Each year 20,000 of these are needed, to take the push of a child's thumb on four control syringes in a toy robot arm. Every push is up to 30 N, and reaches the piece through a syringe flange 2 mm thick that lies flat against its rear face. Taken from the rack's middle and the baseboard's top, the barrels are 17.3 mm across, 13.5 mm up, and 18 and 54 mm to each side. The flanges' upper and lower tips also stand in slots in lid and baseboard, with 0.15 mm of room fore and aft. The lid is 25 mm up, and the rack's end plates leave 132 mm between them. The baseboard is 3 mm thick and has two slots for this piece, 7.9 x 3 mm, 36 mm to each side. It is assembled without glue.

Thumb force comes in at the flanges, so the wall has to stand right against them and be fixed low down. I cut it by laser from 3 mm plywood, which fills the baseboard's slots.

It is 131.4 mm long, 0.3 mm short of the end plates on each side, so it never fights them during assembly. Its 25 mm height reaches the lid. The holes are 17.6 mm, just clear of the barrels, so that the flanges bear on as much wood as possible.

Two tabs, 8 mm wide and 3 mm deep, are pressed into the 7.9 mm slots, with 0.5 mm chamfers to start them. If one tab took a whole push, its shear would be 30 / (8 x 3) = 1.3 MPa. The flanges' own tips in lid and baseboard stop the wall from leaning.

The model, in build123d:

```python
"""Rack rear wall."""

from build123d import *

PLY = 3
LEAD = 0.5  # lead-in on the corners of every tab
PLAY = 0.3
CONTROL_D = 17.3
RACK_H = 25
RACK_END_SPAN = 135
CONTROL_PITCH = 36
CONTROL_H = 13.5
CONTROL_XS = [(k - 1.5) * CONTROL_PITCH for k in range(4)]
TAB = 8


def tongue(width, height):
    """A strip whose ends are tabs."""
    with BuildSketch(mode=Mode.PRIVATE) as strip:
        Rectangle(width, height)
        chamfer(strip.vertices(), LEAD)
    return strip.sketch


with BuildPart() as wall:
    with BuildSketch():
        Rectangle(RACK_END_SPAN - PLY - 2 * PLAY, RACK_H, align=(Align.CENTER, Align.MIN))
        with GridLocations(2 * CONTROL_PITCH, 0, 2, 1):
            add(tongue(TAB, 2 * PLY))
        with Locations(*[(x, CONTROL_H) for x in CONTROL_XS]):
            Circle((CONTROL_D + PLAY) / 2, mode=Mode.SUBTRACT)
    extrude(amount=PLY)

result = wall.part
```
